In a flat DC power unit, plug-in circuit breakers slide in from the front between a floor and a roof of 1 mm steel. The roof spans 123 mm here and needs a support between two of the breakers.

- Datum: x = 0 on the support's centre line, y from the unit's rear, z from its underside.
- Floor top at z 1; roof underside at z 43.
- Breaker faces at x −3.2 and x 3.1. The breakers slide directly on the floor and leave 0.6 mm under the roof.
- Room along y: 250 to 350.
- Floor and roof each have countersunk M3 holes at x 0, y 286 and 327, for screws 5 mm long.
- Each breaker is held by a barb that enters the roof by only 0.7 mm. A 25 N pull on a breaker's button must not free it, so the roof may not lift.
- 2,000 a year.

A folded sheet wall would be the usual answer, but its feet would have to lie under the breakers, which slide on the floor itself. The support must therefore take its screws within its own thickness.

That leads to a solid bar, 5.5 mm thick in a 6.3 mm gap, with 0.35 mm free on one side and 0.45 mm on the other. M3 threads in its edges keep 1.25 mm of metal on each side. The screws reach 4 mm past the sheet, so the threads are 6 mm deep in 8 mm holes.

It is sawn from 100 × 6 mm flat bar in 6063-T6 to the 42 mm between floor and roof, milled to 90 × 5.5 mm, since 5.5 mm is not a stock thickness, then drilled and tapped from both edges. No tooling is needed, and the sawn length sets the roof's height directly, which the 0.7 mm barbs depend on. It is 90 mm long and weighs 56 g; steel would weigh three times as much.

The model, in build123d:

```python
"""Breaker post."""

from build123d import *

UP = (0, 0, 1)
DOWN = (0, 0, -1)
SHEET = 1
PITCH = {2.5: 0.45, 3: 0.5, 4: 0.7, 5: 0.8}
TAP_DRILL = {d: d - pitch for d, pitch in PITCH.items()}
HEIGHT = 44
ROOF = HEIGHT - SHEET
POST_W = 5.5
POST_Y = (259, 349)
POST_SCREW_Y = (286, 327)
POST_TAPPED, POST_DRILLED = 6, 8


def span(middle, size):
    return middle - size / 2, middle + size / 2


def seat(at, way=UP):
    """The place of a round piece whose own z points along way."""
    return Plane(origin=at, z_dir=way).location


def block(xs, ys, zs, mode=Mode.ADD):
    with Locations(tuple(min(pair) for pair in (xs, ys, zs))):
        Box(*(abs(b - a) for a, b in (xs, ys, zs)), align=Align.MIN, mode=mode)


def rod(points, way, d, length, mode=Mode.ADD):
    with Locations(*(seat(at, way) for at in points)):
        Cylinder(d / 2, length, align=(Align.CENTER, Align.CENTER, Align.MIN), mode=mode)


def bore(points, way, d, length):
    rod(points, way, d, length, Mode.SUBTRACT)


with BuildPart() as post:
    block(span(0, POST_W), POST_Y, (SHEET, ROOF))
    for z, way in ((SHEET, UP), (ROOF, DOWN)):
        bore([(0, y, z) for y in POST_SCREW_Y], way, 3, POST_TAPPED)
        bore([(0, y, z) for y in POST_SCREW_Y], way, TAP_DRILL[3], POST_DRILLED)

result = post.part
```
